- Purpose: give the screw of a push rod's ball a firm hold in plastic cranks and levers at a robot's hips.
- The plastic is ABS, 7.8 mm thick, with a round end 15 mm across. On the ball's side a steel washer, 9 mm across and 0.8 mm thick, is sunk flush, so 7 mm remain behind it.
- The screw is M3 × 16. It passes through a 9 mm long ball and the washer, and 6.2 mm are left to hold.
- Load: the rod pulls sideways on the ball with up to 180 N, in both directions as the robot walks.
- Nothing may stand out behind the plastic, since another crank passes 1 mm away.
- It must not turn when the screw is tightened, and must not pull through toward the ball.
- Six a year.

A screw straight into ABS would work loose under a load that reverses at every step. The seat is a steel insert, threaded M3 right through. It is exactly 7 mm long, so its end meets the washer and the screw clamps steel on steel.

A round body of 6 mm presses into a reamed hole. Over its 5.8 mm length the plastic sees 180 / (6 × 5.8) = 5.2 MPa on average. But the rod pulls at the ball's middle, 4.5 + 0.8 + 2.9 = 8.2 mm from the middle of the body, and tilts it with 180 × 8.2 = 1480 N mm. The hole alone would see 5.2 + 6 × 1480 / (6 × 5.8²) = 49 MPa at its ends, more than the 40 MPa or so that ABS bears. So the washer and the hexagon must grip the plastic between them. The washer's ring on the plastic, 9 mm outside and 6 mm inside, has π × (9⁴ − 6⁴) / 64 = 258 mm⁴, and its edge then presses with about 1480 × 4.5 / 258 = 26 MPa, which ABS bears. An insert that stands proud of the plastic would keep the washer off it, and no file reaches it at the floor of the washer's recess. So the plastic between that floor and the hexagon's pocket is measured first, and a body longer than that is filed down to it before it is pressed in. The back end is a hexagon, 9.525 mm across flats and 1.2 mm thick. In a matching pocket it stops the insert from turning and from pulling through, and it lies flush. Its corners span 11 mm, which leaves 2 mm of plastic in the 15 mm end.

The insert is turned from hexagon bar of that size, so the flats need no milling. Free-cutting steel suits the small thread, and the load does not call for a stronger grade.

The part in build123d (millimetres):

```python
"""Long ball seat."""

import math
from build123d import *

Y = Vector(0, 1, 0)
Z = Vector(0, 0, 1)
CUT = Mode.SUBTRACT
LEAD_IN = 0.3
SHOULDER, GAP = 1, 0.5  # together the length of the pivot insert's boss; this part has none
NOSE_D, NOSE_L = 5, SHOULDER + GAP  # that boss's diameter and length
INSERTS = {  # steel, tapped M3: the hexagon's across flats and thickness, the body's diameter, the length of both
    "Ball seat": (9.525, 1.2, 6, 3.5), "Long ball seat": (9.525, 1.2, 6, 7), "Pivot insert": (11.112, 1.5, 9, 5.5),
}
HORN_CIRCLE = 16


def spot(axis, at, u, v):
    """The point u, v on the plane across an axis: (y, z) across X, (x, z) across Y, (x, y) across Z."""
    return Vector(at, u, v) if axis.X else Vector(u, at, v) if axis.Y else Vector(u, v, at)


def outline(axis, at, corners):
    """A sketch through corners (u, v) or (u, v, radius)."""
    face = Face(Wire.make_polygon([spot(axis, at, *c[:2]) for c in corners]))
    for c in corners:
        if len(c) > 2:
            face = face.fillet_2d(c[2], [min(face.vertices(), key=lambda p: (Vector(p) - spot(axis, at, *c[:2])).length)])
    return face


def prism(axis, a, b, corners, mode=Mode.ADD):
    extrude(outline(axis, a, corners), amount=b - a, dir=axis, mode=mode)


def discs(axis, a, b, centres, d, mode=Mode.ADD):
    with Locations(*[Plane(spot(axis, (a + b) / 2, *c), z_dir=axis) for c in centres]):
        Cylinder(d / 2, abs(b - a), mode=mode)


def circle_of(count, d=HORN_CIRCLE, centre=(0, 0)):
    return [(centre[0] + d / 2 * math.cos(2 * math.pi * i / count), centre[1] + d / 2 * math.sin(2 * math.pi * i / count)) for i in range(count)]


def hexagon(across, centre=(0, 0)):
    return circle_of(6, across / math.cos(math.pi / 6), centre)


def section(profile):
    """The sketch of a turned shape, from (radius, z)."""
    return outline(Y, 0, profile)


def insert_profile(name):
    """What is turned of an insert: (radius, z) from its free end to its hexagon."""
    _, flange, d, length = INSERTS[name]
    nose = [(NOSE_D / 2 - LEAD_IN, 0), (NOSE_D / 2, LEAD_IN), (NOSE_D / 2, NOSE_L)] if name == "Pivot insert" else []
    start = NOSE_L if nose else 0
    return nose + [(d / 2 - LEAD_IN, start), (d / 2, start + LEAD_IN), (d / 2, start + length - flange)]


def insert_length(name):
    return insert_profile(name)[-1][1] + INSERTS[name][1]


name = "Long ball seat"

profile = insert_profile(name)
with BuildPart() as insert:
    revolve(section([(0, 0), *profile, (0, profile[-1][1])]), Axis.Z)
    prism(Z, profile[-1][1], insert_length(name), hexagon(INSERTS[name][0]))
    discs(Z, 0, insert_length(name), [(0, 0)], 3, CUT)

result = insert.part
```
